Five steel flaps hang in a row on one 8 mm rod across the front of a mower deck. The rod is held at its ends, 624 mm apart, and would bend when the flaps strike stumps. Two extra supports are wanted along it.

Positions in mm from the rod's axis:
- Fixing point on the deck: a hole for an M8 bolt in an upright wall, 90 behind and 35 above. The support lies flat against this wall.
- Each support passes through a gap between two flaps, only 5 wide.
- The deck's front plate is 13 ahead.
- The rod must slide through from the side when a flap is replaced.
- Fitters should be able to change a bent support with spanners.

800 a year, working among stones and wet grass.

The 5 mm gap between flaps decides the form: a flat plate, 3 mm thick, laser cut from S235. It needs no bend, since wall, gap and rod eye lie in one plane.

Two round ends joined by straight tangents make the outline. The rod's end has a 10 mm radius and so stays 3 mm behind the front plate; the bolt's end has 12 mm. Both holes are 9 mm: the M8 bolt needs it, and the 8 mm rod slides through easily even when it is coated with dirt.

One bolt, as drawn, is not enough. Only its clamping keeps the plate from turning; the thin rod could not. An M8 bolt of class 8.8, tightened to 25 N m, clamps with about 15 kN. With a friction of 0.15 at a mean radius of 7 mm that resists 16 N m. A stump pushes the rod back, 35 mm below the bolt, so each plate stands about 450 N. Straight up, 90 mm from the bolt, it stands only about 175 N; beyond that it turns and the rod bends. The mower weighs 162 kg and at a grip of 0.6 can push with about 950 N, most of which reaches one plate when a flap jams on a stump beside it. So the plate must reach 30 mm further back and take a second M8 bolt there, through a new hole in the wall. Against 950 N rearward each bolt then has to hold 1.2 kN by friction, and can hold 2.2 kN; straight up the pair stands about 560 N. Once the rod is drawn out, a bent plate comes off with two spanners, which a welded one would not.

The blank is tumbled to take off its sharp edges and powder coated.

CAD program (CadQuery, mm):

```python
"""Flap hanger."""

import math
import cadquery as cq

CLEAR = {3: 3.4, 4: 4.5, 5: 5.5, 6: 6.6, 8: 9, 10: 11, 12: 13}  # clearance holes
DECK_T = 3
FLAP_X = -511
FLAP_Z = 137
HANGER_X, HANGER_Z = -421, 172


def polar(r, degrees, centre=(0, 0)):
    return (centre[0] + r * math.cos(math.radians(degrees)), centre[1] + r * math.sin(math.radians(degrees)))


def tangents(circles):
    """The straight runs of a band round circles (x, y, r), listed anticlockwise: start, end and angle of the outward normal."""
    runs = []
    for (ax, ay, ar), (bx, by, br) in zip(circles, circles[1:] + circles[:1]):
        angle = math.degrees(math.atan2(by - ay, bx - ax) - math.acos((ar - br) / math.hypot(bx - ax, by - ay)))
        runs.append((polar(ar, angle, (ax, ay)), polar(br, angle, (bx, by)), angle))
    return runs


def band(plane, *circles):
    """The outline that a band round these circles encloses."""
    runs = tangents(circles)
    outline = cq.Workplane(plane).moveTo(*runs[-1][1])
    for (x, y, r), before, after in zip(circles, runs[-1:] + runs, runs):
        middle = before[2] + (after[2] - before[2]) % 360 / 2
        outline = outline.threePointArc(polar(r, middle, (x, y)), after[0]).lineTo(*after[1])
    return outline.close()


bolt = (HANGER_X - FLAP_X, HANGER_Z - FLAP_Z)
hanger = (
    band("XZ", (0, 0, 10), (*bolt, 12))
    .pushPoints([(0, 0), bolt])
    .circle(CLEAR[8] / 2)
    .extrude(DECK_T / 2, both=True)
)

result = hanger
```
